A robot's computer sits in a closed plastic pod, where its processor would overheat. This part leads up to 4 W down into the aluminium deck. Zero is the metal surface under the pod, below the processor's centre.

- The processor, 14 × 14 mm, faces down at a height of 9.0 mm. A 1 mm soft pad (3 W/mK) goes between and should be squeezed by about a fifth.
- The pod's plastic floor, 2.5 mm thick, may be cut open round the part. Two posts of 8.4 mm diameter stand on it, 3 mm behind the centre and 12 mm to either side; four more posts leave 36 mm free lengthwise.
- The deck has two 3.4 mm holes, 7 mm before and behind the centre. M3 screws come up through them and reach 4 mm above zero.
- The pad's whole face must be backed by a smooth, closed surface.
- Quantity: 50 a year.

Height is what matters. The pad should be 0.8 mm thick when squeezed, so the block is 9.0 − 0.8 = 8.2 mm high. The pad then costs 4 × 0.0008 / (3 × 0.000196) = 5.4 K. The block adds less than 1 K, so plain 6061 does and copper would gain nothing useful.

Across, the posts leave 15.6 mm. I make the block 14 mm wide, which matches the processor and leaves 0.8 mm on each side for the edge of the plastic floor. Lengthwise it is 22 mm, so that 4 mm of metal stands outside each screw's axis.

The M3 threads are blind and tapped from below. They take the screws' full 4 mm and leave 1.7 mm of closed metal under the pad. Tightening the screws also presses the block onto the pod's thin aluminium base, and that onto the deck, where the heat leaves.

It is milled from bar, with 2 mm corner radii.

The model, in FreeCAD:

```python
"""Heat block. Reaches up through the pod's floor, and leads the processor's heat into the deck"""

import FreeCAD as App
import Part
from FreeCAD import Vector

PITCH = {2.5: 0.45, 3: 0.5, 4: 0.7, 5: 0.8}  # ISO coarse threads
HEAT_BLOCK = (22, 14, 8.2)
HEAT_SCREWS = [(-7, 0), (7, 0)]


def drilled(shape, points, d, depth):
    """Holes that go up from the bottom face."""
    return shape.cut([Part.makeCylinder(d / 2, depth, Vector(x, y, 0)) for x, y in points])


def tapped(shape, points, d, length):
    """Blind threads that take so much of a screw's length."""
    shape = drilled(shape, points, d, length + 2 * PITCH[d])
    return drilled(shape, points, d - PITCH[d], length + 5 * PITCH[d])


def slab(xs, ys, zs, radius):
    """A block between two values on each axis, with its upright edges rounded."""
    box = Part.makeBox(xs[1] - xs[0], ys[1] - ys[0], zs[1] - zs[0], Vector(xs[0], ys[0], zs[0]))
    upright = [e for e in box.Edges if e.BoundBox.ZLength > (zs[1] - zs[0]) / 2]
    return box.makeFillet(radius, upright)


def about(size):
    return -size / 2, size / 2


block = slab(about(HEAT_BLOCK[0]), about(HEAT_BLOCK[1]), (0, HEAT_BLOCK[2]), 2)
block = tapped(block, HEAT_SCREWS, 3, 4)

result = block
Part.show(result)
```
